In the foot-pumped column of a salon chair, this part contains and guides a 27.95 mm piston, 18 mm long, which enters from above with an O-ring 28.8 mm across and travels 140 mm up from the floor of a valve block. Heights from that floor: the block's 35 mm bore, with a lead-in at its mouth, surrounds the part up to 34 mm; tank oil surrounds it from there to 144 mm; a 35 mm recess in the pump head takes its top, and the recess's ceiling at 158 mm must stop the piston. Oil under the piston reaches 46 bar and mustn't escape round the foot, the space above is open to the tank, and at the top of its travel the piston's upper 12 mm pushes sideways with 4.5 kN; 600 are needed a year.

The piston's O-ring slides over the whole travel, so the wall has no ports and the bore is honed to 28 mm, 0.05 mm over the piston. I turn the part from S355 tube to 34.9 mm outside, which drops into both 35 mm seats.

It is 157.5 mm long. The missing 0.5 mm keeps the tube from being squeezed between block and head.

At the foot an O-ring, 31.5 x 2, sits in a groove 3 mm wide and 32 mm across, centred 8 mm up. The 1.5 mm left for it squeezes it by a quarter. The groove leaves a 2 mm wall, which 46 bar loads to 4.6 x 14 / 2 = 32 MPa.

The sideways push at the top falls between 146 and 158 mm, where the head's recess backs the tube. All four rims have 0.7 mm chamfers. The upper inner one eases in the piston's seal, which stands 0.4 mm proud all round.

CAD program (OpenSCAD, mm):

```openscad
// Cylinder.

$fn = 96;

GROOVE_W = 3;
STROKE = 140;
CYLINDER_LEAD = 0.7;
BORE = 28;
CYLINDER_D = 35;
CYLINDER_GROOVE = 32;
CYLINDER_SEAL_Z = 8;
PISTON_L = 18;
CYLINDER_L = STROKE + PISTON_L - 0.5;

// Half section of a plain sleeve about z, or the room of a groove; its middle lies at z + length / 2.
module ring(outer, inner, length, z = 0) {
    translate([inner / 2, z])
        square([(outer - inner) / 2, length]);
}

// Half section of a sleeve with a chamfer on all four of its edges.
module chamfered_ring(outer, inner, length, lead) {
    ro = outer / 2;
    ri = inner / 2;
    polygon([
        [ri + lead, 0],
        [ro - lead, 0],
        [ro, lead],
        [ro, length - lead],
        [ro - lead, length],
        [ri + lead, length],
        [ri, length - lead],
        [ri, lead]
    ]);
}

module tube() {
    rotate_extrude()
        difference() {
            chamfered_ring(CYLINDER_D - 0.1, BORE, CYLINDER_L, CYLINDER_LEAD);
            ring(CYLINDER_D, CYLINDER_GROOVE, GROOVE_W, CYLINDER_SEAL_Z - GROOVE_W / 2);
        }
}

tube();
```
